This plate joins a table's top to its single steel column, 60 mm in diameter, which is welded to the middle of the plate's underside. The column will be cut to suit the plate's thickness.

Measured from the column's axis, the top has four M6 metal inserts at ±100 mm in both directions. Their 14 mm flanges lie level with its flat underside. The screws are M6 x 30 with 12 mm washers, 1.6 mm thick, and come from below; the holes in the top are 23 mm deep.

The worst load is a person perching: 1,000 N, 350 mm from the axis. The welding jig centres the plate on a pin in a 20 mm hole, and the hollow column must be vented for the coating oven. Two people carry the table, so save weight where it costs nothing. 300 a year.

When someone perches, the top presses on the plate's near edge and pulls on the far screws, so the plate bends where it meets the column. I make it 250 mm square: the edge then lies 125 mm out, and each far screw pulls 1000 x 225 / 225 / 2 = 500 N.

The near edge carries 2,000 N. At the weld, 92 mm further in, 8 mm of S355 steel sees 83 MPa on average. The stress gathers beside the column, so I want the stronger grade's reserve.

Laser cutting suits a flat part in this number and makes any outline free. Each side is therefore waisted by an arc 160 mm long and 25 mm deep, which saves 0.7 kg and leaves the corners with the screws whole. The corners have a 20 mm radius. The screw holes are 8 mm, which gives M6 some play for welding errors. The 20 mm centre hole takes the jig's pin and vents the column.

CAD program (FreeCAD, mm):

```python
"""Mounting plate."""

import FreeCAD as App
import Part
from FreeCAD import Vector

SCREW_PITCH = 200  # four M6 screws on a square
PLATE_SIDE, PLATE_T, PLATE_R = 250, 8, 20  # mounting plate
WAIST_L, WAIST_DEEP = 160, 25  # an arc out of each side, where the plate carries little
PLATE_HOLE = 8  # clears M6, as wide as the plate is thick
PLATE_VENT = 20  # takes the welding jig's centre pin and vents the column
WAIST_R = (WAIST_L**2 / 4 + WAIST_DEEP**2) / (2 * WAIST_DEEP)
WAIST_AT = PLATE_SIDE / 2 - WAIST_DEEP + WAIST_R

waist = Part.makeCylinder(WAIST_R, PLATE_T, Vector(WAIST_AT, 0, 0))
waists = [
    waist.rotated(Vector(0, 0, 0), Vector(0, 0, 1), angle)
    for angle in (0, 90, 180, 270)
]

vent = Part.makeCylinder(PLATE_VENT / 2, PLATE_T)
holes = [
    Part.makeCylinder(PLATE_HOLE / 2, PLATE_T, Vector(x, y, 0))
    for x in (-SCREW_PITCH / 2, SCREW_PITCH / 2)
    for y in (-SCREW_PITCH / 2, SCREW_PITCH / 2)
]

plate = Part.makeBox(
    PLATE_SIDE, PLATE_SIDE, PLATE_T, Vector(-PLATE_SIDE / 2, -PLATE_SIDE / 2, 0)
)
corners = [e for e in plate.Edges if e.BoundBox.ZLength > PLATE_T / 2]
plate = plate.makeFillet(PLATE_R, corners)

result = plate.cut(waists + [vent] + holes)
Part.show(result)
```
